This plate carries the four finger modules of a robot gripper and hangs from a central rod. Datum: centre of the underside, z up.

- Four modules at 90 degrees bear on the flat underside. Two M4 x 10 screws, 10 mm apart across the arm, hold each one, with washers 7 mm wide and 1.2 thick.
- Each pair must slide from radius 27.5 to 43 mm and stop there, with a setting readable to 1 mm.
- The nut's thread lies 0.4 to 6 mm below the underside. The screws need 5 mm of it and must not pass it.
- The rod is 10 mm, with a 1 mm flat facing -45 degrees. An M5 screw from below (head 8.5 x 5 mm) holds it and must not stand out.
- A rod clamp stands on top, on two M5 screws on a 32 mm circle at -45 and 135 degrees.
- Each M4 screw pulls 1,500 N. Wiped down daily; 1,000 a year.

The screw length sets the floor under the washers. At 3 mm, an M4 x 10 reaches 10 - 1.2 - 3 = 5.8 mm below the plate, inside the nut. The module backs this floor on both sides of its 5.4 mm slot, so the screws bend it little.

The plate itself is 10 mm thick, because the middle needs depth: a 3 mm pocket for the rod, a 2 mm web and a 5 mm recess for the screw head. The pocket is 10 x 9 mm, so the rod's flat clocks it.

Each arm is 22 mm wide with an 18 mm pocket, which leaves 2 mm rims. The pocket's deep part is 22.5 mm long and stops the 7 mm washers after 15.5 mm. The slots run further, so the screws never take the stop. Ticks 1 mm apart are engraved on one rim, every fifth one deeper.

Milling from 6061 plate suits 1,000 a year and needs no die. Anodising stands the wiping.

The model, in CadQuery:

```python
"""Cross plate."""

import cadquery as cq

ARMS = 4
PLATE_T, ARM_REACH, ARM_W, ARM_END_R, ARM_ROOT_R, PLATE_EDGE = 10, 48, 22, 6, 14, 0.3
SLOT_W, SLOT_L, SLOT_PITCH, SLOT_MID = 4.2, 22, 10, 35.25
TRAVEL = 15.5  # opposite tips 39 to 70 apart at rest
POCKET_FLOOR, POCKET_W, POCKET_R = 3, 18, 3.5
POCKET_FROM, POCKET_STEP = 14.5, 1.2  # the floor's step stops the washers
TICK_PITCH, TICKS, TICK_DEEP, FIFTH_TICK_DEEP = 1, 16, 0.15, 0.3
CLAMP_PCD, CLAMP_ANGLE = 32, 45  # four M5
PILOT_DEEP, PILOT_R, RECESS_D, RECESS_DEEP = 3, 2, 13, 5  # the pocket that clocks the rod by its flat, and the recess for its screw
ROD_D = 10
ROD_FLAT_DEEP = 1
ROD_FLAT_ANGLE = -45
M5_CLEAR = 5.5
WASHERS = {4: (7, 1.2), 5: (8.8, 1.6)}
POCKET_L = TRAVEL + WASHERS[4][0]
POCKET_TO = SLOT_MID + POCKET_L / 2
TICK_FIRST = SLOT_MID - TRAVEL / 2


def ticks():
    """The scale across the rim of the arm along +x: place and depth."""
    return [(TICK_FIRST + k * TICK_PITCH, TICK_DEEP if k % 5 else FIFTH_TICK_DEEP) for k in range(TICKS)]


def pilot():
    """The pocket for the rod's end: three walls touch the round, and the fourth the flat."""
    return (
        cq.Workplane("XY", origin=(0, 0, PLATE_T - PILOT_DEEP))
        .center(-ROD_FLAT_DEEP / 2, 0)
        .rect(ROD_D - ROD_FLAT_DEEP, ROD_D)
        .extrude(PILOT_DEEP)
        .edges("|Z")
        .fillet(PILOT_R)
        .rotate((0, 0, 0), (0, 0, 1), ROD_FLAT_ANGLE)
    )


def pocket(floor, inner):
    """The pocket of the arm along +x, from inner to the arm's tip."""
    return (
        cq.Workplane("XY", origin=(0, 0, floor))
        .center((inner + POCKET_TO) / 2, 0)
        .rect(POCKET_TO - inner, POCKET_W)
        .extrude(PLATE_T)
        .edges("|Z")
        .fillet(POCKET_R)
    )


scale_marks = cq.Workplane("XZ")
for x, deep in ticks():
    scale_marks = scale_marks.polyline(
        [(x, PLATE_T - deep), (x + deep + 0.1, PLATE_T + 0.1), (x - deep - 0.1, PLATE_T + 0.1)]
    ).close()
scale_marks = scale_marks.extrude(ARM_W)

slots = (
    cq.Workplane("XY")
    .center(SLOT_MID, 0)
    .rarray(1, SLOT_PITCH, 1, 2)
    .slot2D(SLOT_L, SLOT_W)
    .extrude(PLATE_T)
)

root = ARM_W / 2 + 1
plate = (
    cq.Workplane("XY")
    .rect(2 * ARM_REACH, ARM_W)
    .extrude(PLATE_T)
    .union(cq.Workplane("XY").rect(ARM_W, 2 * ARM_REACH).extrude(PLATE_T))
    .edges("|Z and (>X or <X or >Y or <Y)")
    .fillet(ARM_END_R)
    .edges("|Z")
    .edges(cq.selectors.BoxSelector((-root, -root, 0), (root, root, PLATE_T)))
    .fillet(ARM_ROOT_R)
    .faces("<Z or >Z")
    .edges()
    .chamfer(PLATE_EDGE)
)

plate = (
    plate.cut(pilot())
    .edges(cq.selectors.BoxSelector((-ROD_D, -ROD_D, PLATE_T - 0.1), (ROD_D, ROD_D, PLATE_T + 0.1)))
    .chamfer(PLATE_EDGE)
)

for k in range(ARMS):
    for tool in (
        pocket(POCKET_FLOOR + POCKET_STEP, POCKET_FROM),
        pocket(POCKET_FLOOR, POCKET_TO - POCKET_L),
        slots,
        scale_marks,
    ):
        plate = plate.cut(tool.rotate((0, 0, 0), (0, 0, 1), 360 / ARMS * k))

plate = (
    plate.cut(cq.Workplane("XY").circle(M5_CLEAR / 2).extrude(PLATE_T))
    .cut(
        cq.Workplane("XY")
        .polarArray(CLAMP_PCD / 2, CLAMP_ANGLE, 360, 4)
        .circle(5 / 2)  # M5
        .extrude(PLATE_T)
    )
    .cut(cq.Workplane("XY").circle(RECESS_D / 2).extrude(RECESS_DEEP))
)

result = plate
```
